Stiffener wanted for the foot of a tailstock column. The column is a 165.1 mm square steel tube with 9.5 mm walls, welded upright on a 15.9 mm foot plate. Three stiffeners are fitted, one in the middle of each side face and one at the rear.

From the column's face, the foot plate extends 84 mm at the sides but only 54 mm at the rear. A bearing housing begins on the rear face 185 mm above the plate. One design must serve all three places.

The spindle carries 1.2 kN about 150 mm in front of the column's centre, 287 mm above the plate. The two stocks must stay in line within 0.2 mm. 450 a year, for indoor use.

The rear is the tightest place and sets the length: 52 mm leaves 2 mm to the edge of the foot plate. The height is 88 mm, well below the bearing housing.

The load is small. 1.2 kN at 150 mm makes 180 N m, which pulls on the rear gusset with roughly 1 kN across the column's depth. That is about 2 MPa in the plate. The gussets are there to keep the joint stiff, since any give at the foot shows at the spindle.

I cut them by laser from 9.53 mm S235, as thick as the column's wall, so both sides of the weld heat alike. The two tips end in blunt 10 mm edges, because a sharp point would burn away in welding.

The inner corner is square, so the column's own fillet has to stop on either side of the gusset.

The model, in CadQuery:

```python
"""Tailstock gusset, drawn lying flat: x runs out from the column's face, y up from the foot plate, and z through the thickness."""

import cadquery as cq

PLATE_10 = 9.53

corners = [(0, 0), (52, 0), (52, 10), (10, 88), (0, 88)]
thickness = PLATE_10

result = cq.Workplane("XY").polyline(corners).close().extrude(thickness)
```
